The body of a hanging inspection robot is a frame: a base plate above, a floor below, and this part upright at each end. One design serves both ends; 120 a year.

Datum: centreline, top of the floor, inner face of the part; y points to the robot's middle.

- Base plate underside at z = 203: M5 threads at x = ±30 and ±88, y = 13, driven from below.
- Floor: M5 screws come up at x = ±60, y = 13.
- End cover, inner faces at x = ±156.5: M4 screws at y = −19, z = 33 and 158.
- Equipment panels' cleats: M4 at x = ±93, z = 45 and 171. The panels brace the frame along the rail.
- Two 16 mm cable sockets at x = ±55, z = 168; at the rear a grommet replaces one.
- Rear end: battery plugs, 18 × 10 mm, pass at x = −25, 0 and 25, z = 118; its strap needs an M5 thread at x = 0, z = 161.
- Load: about 100 N hanging, and a 26 N m sideways moment.

This part links faces that point four ways, so I cut it from 2 mm aluminium 5052 and fold a flange on each side. At 120 a year that needs no tool of its own.

Top and bottom flanges fold inward, 26 mm deep, to meet base plate and floor. The side flanges fold outward, 30 mm deep, and lie inside the end cover's walls. Clinch nuts in them take the cover's screws from outside, where nobody could hold a loose nut.

The base plate's screws are driven from below, so the lower flange has 10 mm holes under them for the driver.

A 150 × 120 mm window lets the battery's plugs through. The frame left round it carries the sideways moment in its own plane: 26 N m over the outer top screws, 176 mm apart, is about 150 N. Both ends get every hole, so that one blank serves for both.

The part in build123d (millimetres):

```python
"""Bulkhead, drawn as the front one, where it stands in the robot: the brief's datum lies at y = -184, z = 27."""

import math
from build123d import *

CLEAR = {3: 3.4, 4: 4.5, 5: 5.5, 6: 6.6, 8: 9, 10: 11, 12: 13.5, 16: 17}
CLINCH = {3: 4.2, 4: 5.4, 5: 6.4}
SHEET, BEND = 2, 2
FOLD = SHEET + BEND
ROOF = 240
HULL_W = 158.5
BASE_T = 8
BASE_W = 105
BASE_Z = ROOF - SHEET - BASE_T
BULKHEAD_Y, BULKHEAD_W = 184, HULL_W - SHEET  # inner frame
FLOOR_Z = 24
FLOOR_T = 3
FLOOR_TOP = FLOOR_Z + FLOOR_T
FRAME_SCREW_Y, TOP_SCREW_XS, FLOOR_SCREW_XS = 171, (-88, -30, 30, 88), (-60, 60)
HULL_SCREW_Y, HULL_SCREW_ZS = 203, (60, 185)
PANEL_SCREW_ZS = (72, 198)
CLEAT_SCREW_X = 93
STRAP_TOP_Z = 188
WAY_X, WAY_Z, WAY_D = 55, 195, 16.2  # in the bulkheads, for three sockets and a grommet
DOWN = (Align.CENTER, Align.CENTER, Align.MAX)
X, Y, Z = Vector(1, 0, 0), Vector(0, 1, 0), Vector(0, 0, 1)


def seat(x, y, z, way=Z):
    """A place whose z axis points out of the work; on upright faces its y axis points up."""
    return Plane((x, y, z), x_dir=X if abs(way.Z) > 0.99 else Z.cross(way), z_dir=way).location


def outline(points):
    """A face through (x, y) corners; a third number rounds the corner, or chamfers it if negative."""
    corners, ends, edges = [Vector(*p[:2]) for p in points], [], []
    for k, (corner, point) in enumerate(zip(corners, points)):
        size = point[2] if len(point) > 2 else 0
        back, on = (corners[k - 1] - corner).normalized(), (corners[(k + 1) % len(points)] - corner).normalized()
        half = math.radians(back.get_angle(on)) / 2
        reach = size / math.tan(half) if size > 0 else -size
        ends.append((corner + back * reach, corner + on * reach))
        if size > 0:
            edges.append(Edge.make_three_point_arc(ends[-1][0], corner + (back + on).normalized() * size * (1 / math.sin(half) - 1), ends[-1][1]))
        elif size < 0:
            edges.append(Edge.make_line(*ends[-1]))
    edges += [Edge.make_line(a[1], b[0]) for a, b in zip(ends, ends[1:] + ends[:1]) if (a[1] - b[0]).length > 1e-6]
    face = Face(Wire(edges))
    return face if face.normal_at().Z > 0 else -face


def mirrored(half):
    """The corners of an outline that is symmetric about x = 0, from those of its right half."""
    return half + [(-p[0], *p[1:]) for p in half[::-1]]


def flange(edge, leg_way, inward, span, leg, t=SHEET, r=BEND):
    """A square bend and its leg, on the outer edge through that point. The leg is a length, or an outline along and up from the edge."""
    plane = Plane(edge, x_dir=leg_way.cross(inward), z_dir=inward)
    if not isinstance(leg, list):
        leg = [(span[0], r + t), (span[1], r + t), (span[1], leg, 3), (span[0], leg, 3)]
    with BuildPart() as part:
        extrude(plane * outline(leg), amount=t, dir=inward)
        with BuildSketch(Plane(plane.from_local_coords((span[0], 0, 0)), x_dir=leg_way, z_dir=plane.x_dir)):
            with Locations((r + t, r + t)):
                Circle(r + t)
                Circle(r, mode=Mode.SUBTRACT)
            Rectangle(r + t, r + t, align=Align.MIN, mode=Mode.INTERSECT)
        extrude(amount=span[1] - span[0])
    return part.part


def holes(places, d, depth):
    with Locations(*places):
        Cylinder(d / 2, depth, align=DOWN, mode=Mode.SUBTRACT)


face, wide = -BULKHEAD_Y - SHEET, BULKHEAD_W - FOLD
with BuildPart() as bulkhead:
    with BuildSketch(Plane.XZ.offset(BULKHEAD_Y)):
        add(outline(mirrored([(BASE_W, FLOOR_TOP + FOLD), (BASE_W + 6, 40), (wide, 40), (wide, 208), (BASE_W + 10, 208), (BASE_W, BASE_Z - FOLD)])))
        with Locations((0, 108)):
            RectangleRounded(150, 120, 20, mode=Mode.SUBTRACT)
    extrude(amount=SHEET)
    add(flange((0, face, BASE_Z), Y, -Z, (-BASE_W, BASE_W), 26))
    add(flange((0, face, FLOOR_TOP), Y, Z, (-BASE_W, BASE_W), 26))
    for x in (-1, 1):
        add(flange((x * BULKHEAD_W, -BULKHEAD_Y, 124), -Y, X * -x, (-84, 84), 30))
    holes([(x, -FRAME_SCREW_Y, BASE_Z) for x in TOP_SCREW_XS], CLEAR[5], SHEET)
    holes([(x, -FRAME_SCREW_Y, FLOOR_TOP + SHEET) for x in TOP_SCREW_XS], 10, SHEET)  # the driver reaches the top screws through these
    holes([(x, -FRAME_SCREW_Y, FLOOR_TOP + SHEET) for x in FLOOR_SCREW_XS], CLINCH[5], SHEET)
    holes([seat(x * BULKHEAD_W, -HULL_SCREW_Y, z, X * x) for x in (-1, 1) for z in HULL_SCREW_ZS], CLINCH[4], SHEET)
    holes([seat(x * CLEAT_SCREW_X, face, z, -Y) for x in (-1, 1) for z in PANEL_SCREW_ZS], CLEAR[4], SHEET)
    holes([seat(0, face, STRAP_TOP_Z, -Y)], CLINCH[5], SHEET)
    holes([seat(x * WAY_X, face, WAY_Z, -Y) for x in (-1, 1)], WAY_D, SHEET)

result = bulkhead.part
```
